Each end of a robot's sensor crossbar carries a camera that looks out sideways. The camera needs a piece between its back and the bar's front face, so that its lead can turn into the bar. Positions are along the bar from the robot's middle, and up from the bar's centreline.

- Bar: 40 mm high, ending at 200. A slot with an 8.2 mm mouth runs along its front face at height 0.
- Camera: 75 mm long, 47 mm high, 175 g, centred at 184 and height -5.
- Two M5 screws come through the bar into the camera, at 169 and 191, height 0.
- The camera's 3 mm lead leaves its back at 156, height -5, through a stiff stub 6 mm in diameter and 6 mm long. It continues in the bar's slot.
- Outdoors. 20 a year, half of them for each side.

The camera is light and the screws pass right through, so the bracket only has to be a solid spacer. I saw it from 6061 flat bar, drill it and anodise it.

It is 20 mm thick. The lead's stub takes 6 mm of that, and the other 14 mm give the lead room to bend into the slot. At 52 x 25 mm it stays within the height of camera and bar, and reaches from 146 to 198.

The two screw holes are 5.5 mm. The lead's hole is 14 mm and sits at height -2.5, halfway between the stub and the slot, so it uncovers both. At least 3 mm of metal is left round it. All holes go straight through, so the same piece turned round fits the other side.

The part in FreeCAD (millimetres):

```python
"""Camera bracket. The origin is its middle, 172 along the bar from the robot's middle and at height 0; y runs outward along the bar, z up."""

import FreeCAD as App
import Part
from FreeCAD import Vector

CLEAR = {3: 3.4, 4: 4.5, 5: 5.5, 6: 6.6, 8: 9}
CAMERA_DROP = 5
CAMERA_SCREWS = (169, 191)
CAMERA_PLUG_Y = 156
BRACKET_T, BRACKET_L, BRACKET_H, BRACKET_Y, BRACKET_PLUG_HOLE = 20, 52, 25, 172, 14


def bracket_holes():
    """Diameter, y and z: two screws, and the camera's lead."""
    return [*((CLEAR[5], y - BRACKET_Y, 0) for y in CAMERA_SCREWS), (BRACKET_PLUG_HOLE, CAMERA_PLUG_Y - BRACKET_Y, -CAMERA_DROP / 2)]


bracket = Part.makeBox(BRACKET_T, BRACKET_L, BRACKET_H, Vector(-BRACKET_T / 2, -BRACKET_L / 2, -BRACKET_H / 2))
for d, y, z in bracket_holes():
    bracket = bracket.cut(Part.makeCylinder(d / 2, 2 * BRACKET_T, Vector(-BRACKET_T, y, z), Vector(1, 0, 0)))

result = bracket
Part.show(result)
```
